The head of a glass manipulator rocks by 20° to either side on a pin, which this upright plate carries at the rear of a lifting column. It stands between the column's side plates, 200 mm apart and 254 mm high. The pin's axis is 174 mm above their top edges, midway between them, and runs in a bronze bush of 42 mm outside diameter. At worst the head pulls the pin up with 33 kN and sideways with 17. Part of the head is a box, open below, that surrounds the plate's top. Inside it is 210 mm wide; its roof is 57 mm above the pin and its lower edges 62 mm below. A hose clamp needs two M6 screws, 70 mm apart, 128 mm below the side plates' tops. When the column is down, cables and an oil pipe cross beneath the plate, so it must end 27 mm above the side plates' lower edges. Outdoors, 12 a year.

The swinging box decides the outline. At 20° its lower edge comes in to 77 mm from the middle, 94 mm below the pin, so a plate of the full 200 mm width would strike it. From the side plates' tops the edges therefore slope in to a round head of 36 mm radius. They clear the box by about 5 mm.

The plate is 20 mm S355, cut by plasma and welded along both sides. Two windows leave two sloping legs and a central strip 30 mm wide. At the narrowest level these have 86 × 20 = 1,720 mm² between them, so the upward pull causes only 19 MPa. The sideways load adds bending in the legs. A hatch lies lower down.

The pin's hole is bored to 42 mm after a doubler is welded on, so that both are in line for the bush. Two 6.6 mm holes take the hose clamp's screws.

The model, in FreeCAD:

```python
"""Rear A-frame: x runs across from its middle and y up, with the side plates' tops at y = 890."""

import math

import FreeCAD as App
import Part
from FreeCAD import Vector

PIVOT_Z = 1064  # side-tilt axis
CLEAR = {3: 3.4, 4: 4.5, 5: 5.5, 6: 6.6, 8: 9, 10: 11, 12: 13.5, 16: 17.5}
COLUMN_Y = 100
COLUMN_Z = (636, 663, 890)
A_FRAME_T = 20
REAR_A_FRAME = [(-COLUMN_Y, COLUMN_Z[1]), (COLUMN_Y, COLUMN_Z[1]), (COLUMN_Y, COLUMN_Z[2]), (0, PIVOT_Z, 36), (-COLUMN_Y, COLUMN_Z[2])]
REAR_WINDOW = [(15, 870), (72, 870), (32, 983), (15, 983)]
A_FRAME_HATCH = [(-74, 688), (74, 688), (74, 717), (54, 747), (-54, 747), (-74, 717)]
HOSE_CLAMP_Z = 762
HOSE_CLAMP_SCREWS = (-35, 35)
PIVOT_BUSH = (42, 54, 3)


def outline(nodes):
    """A face bounded by straight lines that run tangent onto the arcs among its nodes."""
    nodes, lines, edges = [(*n, 0)[:3] for n in nodes], [], []
    for (x0, y0, r0), (x1, y1, r1) in zip(nodes, nodes[1:] + nodes[:1]):
        heading = math.atan2(y1 - y0, x1 - x0) - math.asin((r1 - r0) / math.hypot(x1 - x0, y1 - y0))
        right = Vector(math.sin(heading), -math.cos(heading), 0)
        lines.append((Vector(x0, y0, 0) + right * r0, Vector(x1, y1, 0) + right * r1))
    for (x, y, r), before, after in zip(nodes, lines[-1:] + lines, lines):
        if r:
            centre = Vector(x, y, 0)
            outward = (before[1] - centre) + (after[0] - centre)
            outward.normalize()
            edges.append(Part.Arc(before[1], centre + outward * r, after[0]).toShape())
        edges.append(Part.LineSegment(*after).toShape())
    return Part.Face(Part.Wire(edges))


def mirrored(nodes):
    return [(-n[0], *n[1:]) for n in reversed(nodes)]


def holes(points, d):
    return [Part.makeCylinder(d / 2, A_FRAME_T, Vector(x, y, 0)) for x, y in points]


def make_rear_a_frame():
    thickness = Vector(0, 0, A_FRAME_T)
    frame = outline(REAR_A_FRAME).extrude(thickness)
    cuts = [outline(opening).extrude(thickness) for opening in (REAR_WINDOW, mirrored(REAR_WINDOW), A_FRAME_HATCH)]
    cuts += holes([(0, PIVOT_Z)], PIVOT_BUSH[0])
    cuts += holes([(y, HOSE_CLAMP_Z) for y in HOSE_CLAMP_SCREWS], CLEAR[6])
    return frame.cut(cuts)


result = make_rear_a_frame()
Part.show(result)
```
